Below a rover's front, two small cameras watch the wheels from a horizontal member that this part provides. It hangs under a vertical post of 30 mm slotted profile, slot 8, whose axis is the datum. Angle brackets before and behind the post stand on the member and reach 45 mm from the axis. A 60 mm long camera plate sits on top, its middle 175 mm ahead; the trial crew wants to shift it to 250 mm ahead without drilling. Plate and cameras weigh about 0.45 kg. Sand and knocks from stones are normal. One is needed a year.

The load is small, about 1.1 N m with the cameras fully forward, so adjustment decides. I use the post's own section, 30 mm slotted profile in 6063-T6. Its top slot takes the nuts of both brackets and of the camera plate, and the crew can slide the plate along without a new hole.

The piece is only sawn to length, 355 mm, with no drilling or threads. It reaches 295 mm ahead of the post's axis; the plate at its foremost place ends at 280. Behind the post it runs 60 mm, which gives the rear bracket its full seat. A plain tube would be lighter, but it would need a row of holes, and the plate could then sit only at those.

The model, in CadQuery:

```python
"""Hanging beam. z = 0 is its front end, z runs rearward and x is up; the post's axis crosses it at z = 295.

HANG_REAR and HANG_FRONT are measured from the rover's middle, rearward positive; there the post's axis is at -425.
"""

import cadquery as cq


class RAIL:  # profile 30, slot 8
    a = 30
    slot = 8.2
    lip = 2.2
    cavity = 16.5
    deep = 9
    bore = 6.8


HANG_REAR = -365
HANG_FRONT = -720


def slotted(p):
    """The outline of a square profile with a T-slot in each face."""
    h, floor = p.a / 2, p.a / 2 - p.deep
    web = p.a / 18
    half = [(p.slot / 2, h), (p.slot / 2, h - p.lip), (p.cavity / 2, h - p.lip), (p.cavity / 2, p.cavity / 2 + web), (floor - web, floor)]
    side = [(h, h - 1), (h - 1, h), *half, *[(-x, y) for x, y in half[::-1]]]
    return [(x * c - y * s, x * s + y * c) for c, s in ((1, 0), (0, 1), (-1, 0), (0, -1)) for x, y in side]


def profile(p, length):
    return (
        cq.Workplane("XY")
        .polyline(slotted(p))
        .close()
        .moveTo(0, 0)
        .circle(p.bore / 2)
        .extrude(length)
    )


beam = profile(RAIL, HANG_REAR - HANG_FRONT)

result = beam
```
